Beginners fly this 33 g toy quadcopter into walls. One guard per rotor keeps the propeller off them, and the owner changes it without tools.

Datum: rotor axis, z from the floor, x outboard along the arm.

- Pod: radius 6.7 on the axis and 5.3 at x = -7, at z = 17.5; sides lean in 5° downward. The arm joins inboard.
- Three notches in the pod, 2.5 wide, have sills at z = 14.2 and are closed above at 17.5. One faces outboard; two are on the sides at x = -3.7.
- Propeller: radius 33.6, blades above z = 26, hub from z = 23.3 to 32.2.
- A flat wall from any heading within 45° of outboard must meet the guard first.
- Upside down, the craft must rest on its four guards.
- Bump: 1 m/s without damage. The arm bears a vertical 8 N at the guard's outer edge; the guard must yield first.
- Room: 44 from the axis along the craft's length and width.
- 800,000 a year.

A guard that bends and springs back suits polypropylene, and its hooks can snap in many times. It is one injection moulding.

**Rim.** An arc of 42 mm radius and 102° covers the 90° of wall headings with 6° spare at each end. Its 2.6 x 2 mm section stands 7.1 mm outside the blade tips. A tab on its middle rises to z = 33.6, so an upturned craft rests 1.4 mm clear of the hubs, or about 0.5 mm if the guard tilts by its hooks' play.

**Spokes.** Three spokes run under the propeller and kink up outside it, passing about 5 mm from its tips. They are 1.9 mm wide and deepen to 2.8 mm at the root, where bending is greatest. Under a vertical load on the rim they yield near 3 x 30 MPa x 2.5 mm³ / 35 mm = 6.4 N, less for rounded corners, so below the arm's 8 N. This is to be tested.

**Collar.** A 0.9 mm collar, open toward the arm, lies on the pod's taper. Three hooks sit in the notches with 0.25 mm of play above. A window under each hook lets the mould form it without slides.

The model, in CadQuery:

```python
"""Guard."""

import math
import cadquery as cq

SEAM = 17.5  # height of the joint between the shells
WALL = 0.9
SHUT_OFF = 3  # lean of the openings where one mould half shuts on the other
POD_LENGTH = 7
POD_R, POD_INBOARD_R = 6.7, 5.3
POD_TAPER = 5
RIM_R, RIM_Z, RIM_WIDTH, RIM_HEIGHT, RIM_ARC = 42, 30.4, 2.6, 2.0, 102
SPOKE_ANGLE, SPOKE_WIDTH, SPOKE_HEIGHT = 38.5, 1.9, 1.6
SPOKE_Z, SPOKE_ROOT_HEIGHT = 16.4, 2.8  # the spokes deepen toward the pod
SPOKE_PATH = [(POD_R - 0.5, SPOKE_Z), (9, SPOKE_Z), (36.6, 23), (39.7, RIM_Z), (RIM_R, RIM_Z)]
TAB_ARC, TAB_TOP, TAB_THICK = 12, 33.6, 1.1
COLLAR_BOTTOM, COLLAR_TOP, COLLAR_END = 12.2, SEAM, -6.6
HOOK_X, HOOK_WIDTH, HOOK_Z, HOOK_BARB, HOOK_PLAY = -3.7, 2.2, 14.2, 0.65, 0.25


def slope(degrees):
    return math.tan(math.radians(degrees))


def egg(z, big, small, big_x=0, small_x=-POD_LENGTH):
    """Two circles on the x axis and their tangents."""
    turn = math.acos((small - big) / (big_x - small_x))
    c, s = math.cos(turn), math.sin(turn)
    return (
        cq.Workplane("XY", origin=(0, 0, z))
        .moveTo(big_x + big * c, -big * s)
        .threePointArc((big_x + big, 0), (big_x + big * c, big * s))
        .lineTo(small_x + small * c, small * s)
        .threePointArc((small_x - small, 0), (small_x + small * c, -small * s))
        .close()
        .val()
    )


def pod_outline(z, offset=0):
    """The tapered pod at height z, larger by offset."""
    offset -= (SEAM - z) * slope(POD_TAPER)
    return egg(z, POD_R + offset, POD_INBOARD_R + offset)


def side_planes(x, z):
    """On the pod's two flat sides: x along the wall, y outward."""
    turn = math.asin((POD_R - POD_INBOARD_R) / POD_LENGTH)
    y = (POD_R - (SEAM - z) * slope(POD_TAPER) + x * math.sin(turn)) / math.cos(turn)
    return [cq.Plane((x, side * y, z), (side * math.cos(turn), math.sin(turn), 0), (0, 0, 1)) for side in (1, -1)]


def hook_planes():
    """On the pod's two flat sides and on its outboard end, at the height of the sills."""
    reach = POD_R - (SEAM - HOOK_Z) * slope(POD_TAPER)
    return [*side_planes(HOOK_X, HOOK_Z), cq.Plane((reach, 0, HOOK_Z), (0, -1, 0), (0, 0, 1))]


(x0, z0), (x1, _), (x2, z2), (x3, z3), (x4, _) = SPOKE_PATH
half, root = SPOKE_HEIGHT / 2, z0 + SPOKE_HEIGHT / 2 - SPOKE_ROOT_HEIGHT
spoke = (
    cq.Workplane("XZ", origin=(0, SPOKE_WIDTH / 2, 0))
    .polyline([
        (x0, z0 + half), (x1 - 0.1, z0 + half), (x2 - 0.55, z2 + 0.7), (x3 - 0.55, z3 + half), (x4, z3 + half),
        (x4, z3 - half), (x3 + 0.55, z3 - half), (x2 + 0.55, z2 - 0.7), (x1, root), (x0, root)])
    .close()
    .extrude(SPOKE_WIDTH)
    .edges("|Y")
    .filter(lambda edge: x0 + 1 < edge.Center().x < x4 - 0.1)
    .fillet(1.2)
    .faces("|Y")
    .edges("not |Z")
    .fillet(0.55)
)

rim_section = (
    cq.Sketch()
    .push([(RIM_R, RIM_Z)])
    .rect(RIM_WIDTH, RIM_HEIGHT)
    .reset()
    .vertices()
    .fillet(0.85)
)
rim = (
    cq.Workplane("XZ")
    .placeSketch(rim_section)
    .revolve(RIM_ARC, (0, 0, 0), (0, 1, 0))
    .faces("#Z")
    .edges()
    .fillet(0.6)
    .rotate((0, 0, 0), (0, 0, 1), -RIM_ARC / 2)
)
# the tab on the middle of the rim
tab_x, tab_half = RIM_R + 0.3, (TAB_THICK + 0.3) / 2
tab_top_half = tab_half - (TAB_TOP - RIM_Z) / slope(87)
tab = (
    cq.Workplane("XZ")
    .polyline([
        (tab_x - tab_half, RIM_Z), (tab_x + tab_half, RIM_Z),
        (tab_x + tab_top_half, TAB_TOP), (tab_x - tab_top_half, TAB_TOP)])
    .close()
    .revolve(TAB_ARC, (0, 0, 0), (0, 1, 0))
    .rotate((0, 0, 0), (0, 0, 1), -TAB_ARC / 2)
)
rim = rim.union(tab)

top = SEAM - HOOK_Z - HOOK_PLAY
tip = top * slope(SHUT_OFF) - HOOK_BARB
hook = (
    cq.Workplane("YZ", origin=(-HOOK_WIDTH / 2, 0, 0))
    .polyline([(WALL / 2, 0), (-HOOK_BARB, 0), (tip, top - 0.5), (tip + 0.2, top), (WALL / 2, top)])
    .close()
    .extrude(HOOK_WIDTH)
)

# a collar, open toward the arm, lies on the taper of the pod
guard = cq.Workplane(obj=cq.Solid.makeLoft(
    [pod_outline(COLLAR_BOTTOM, WALL), pod_outline(SPOKE_Z, WALL), pod_outline(COLLAR_TOP, WALL - 0.2)], True))
for angle in (-SPOKE_ANGLE, 0, SPOKE_ANGLE):
    guard = guard.union(spoke.rotate((0, 0, 0), (0, 0, 1), angle))
guard = guard.union(rim)
pod = cq.Solid.makeLoft([pod_outline(COLLAR_BOTTOM - 1), pod_outline(COLLAR_TOP + 1)], True)
guard = guard.cut(cq.Workplane(obj=pod))
low, high = COLLAR_BOTTOM - 1, COLLAR_TOP + 1
opening = (
    cq.Workplane("XZ", origin=(0, 10, 0))
    .polyline([
        (COLLAR_END + (COLLAR_TOP - low) * slope(SHUT_OFF), low),
        (COLLAR_END + (COLLAR_TOP - high) * slope(SHUT_OFF), high),
        (COLLAR_END - 10, high), (COLLAR_END - 10, low)])
    .close()
    .extrude(20)
)
guard = guard.cut(opening)
# three hooks sit in the pod's notches, and the two at the sides snap in; each has a window under it
for plane in hook_planes():
    window = cq.Workplane(plane).rect(HOOK_WIDTH, 4).extrude(-(HOOK_Z - COLLAR_BOTTOM + 1))
    guard = guard.union(cq.Workplane(obj=hook.val().moved(plane.location))).cut(window)

result = guard
```
